Please draw the ring that closes the front of the wrist drum and carries its 100 × 120 × 12 shaft seal. Take the drum's front face as zero, forward positive.

The drum is 147 mm outside, with a 120 mm bore. Reducer screw heads inside it reach out to 109 mm diameter and end at −2. The wrist's turning rim, 126 mm across, begins at 20. Twelve M5 × 90 screws on a 136 circle (8°, 40° and 56° each side of top and bottom) pass through ring and drum and must reach 11 mm into the forearm, whose face is at −75. Four M5 threads in the drum, at 24° on the same circle, are for holding the ring while the wrist is off. A gauge bar 16 mm wide lies on a flat of the drum, 72 mm from the axis, and runs forward over the ring to 40; seen from the front it is on the right, 18° below the horizontal. Coolant outside, grease inside. One per robot, 1,200 a year.

The long screws fix the floor under their heads: 90 − 75 − 11 leaves 4 mm of ring to clamp. The seal needs 12 mm of depth, so the ring stands 18 mm high, 2 mm short of the turning rim, and the heads sink into it.

It is turned from thick 6061-T6 tube, which wastes little, with spigot and seal seat on one axis. The spigot is 119.9 mm and 1.5 long, enough to centre the seal yet clear of the reducer's screw heads. Behind the 120 mm seal seat the bore narrows to 112, a shoulder for the seal.

The outside is 143.6 mm, slightly less than the drum, to pass under the gauge bar with 0.2 mm to spare. At 144 mm it would touch the bar, and the spigot's 0.05 mm of side play could lift the bar off its seat. Sixteen 10 mm counterbores on the 136 circle break through it by 1.2 mm and become open flutes, which drain coolant. They leave 3 mm of wall to the seal.

CAD program (CadQuery, mm):

```python
"""Drum ring. z points forward, with the drum's front face at z = 470; +y is up."""

import math
import cadquery as cq

CLEAR = {3: 3.4, 4: 4.5, 5: 5.5, 6: 6.6, 8: 9, 10: 11, 20: 22}
WIDE_SLIP = 0.1


def polar(r, angle):
    return (r * math.cos(math.radians(angle)), r * math.sin(math.radians(angle)))


DRUM_CIRCLE = 136
DRUM_PITCH = 16
RING_FIX = [
    polar(DRUM_CIRCLE / 2, middle + side * k * DRUM_PITCH)
    for middle in (90, 270)
    for side in (-1, 1)
    for k in (0.5, 1.5, 2.5, 3.5)
]
DRUM_END = 470
RING_END = 488
DRUM_HEADS = 474

BACK = DRUM_END - 1.5
SHOULDER = RING_END - 12
LEAD = 0.5  # chamfer on each standing corner
SPIGOT_R = (120 - WIDE_SLIP) / 2
RING_R = 143.6 / 2  # its outside clears the gauge bar by 0.2
BORE_R = 112 / 2
MOUTH_R = 120 / 2

# (radius, z) along the turned steps: up the outside, then back down the bore
profile = [
    (SPIGOT_R - LEAD, BACK),
    (SPIGOT_R, BACK + LEAD),
    (SPIGOT_R, DRUM_END),
    (RING_R - LEAD, DRUM_END),
    (RING_R, DRUM_END + LEAD),
    (RING_R, RING_END - LEAD),
    (RING_R - LEAD, RING_END),
    (MOUTH_R + LEAD, RING_END),
    (MOUTH_R, RING_END - LEAD),
    (MOUTH_R, SHOULDER),
    (BORE_R + LEAD, SHOULDER),
    (BORE_R, SHOULDER - LEAD),
    (BORE_R, BACK + LEAD),
    (BORE_R + LEAD, BACK),
]
ring = cq.Workplane("XZ").polyline(profile).close().revolve(360, (0, 0), (0, 1))

heads = cq.Workplane("XY", origin=(0, 0, DRUM_HEADS)).pushPoints(RING_FIX)
flutes = heads.circle(10 / 2).extrude(RING_END - DRUM_HEADS)

ends = cq.Workplane("XY", origin=(0, 0, DRUM_END)).pushPoints(RING_FIX)
holes = ends.circle(CLEAR[5] / 2).extrude(DRUM_HEADS - DRUM_END)

result = ring.cut(flutes).cut(holes)
```
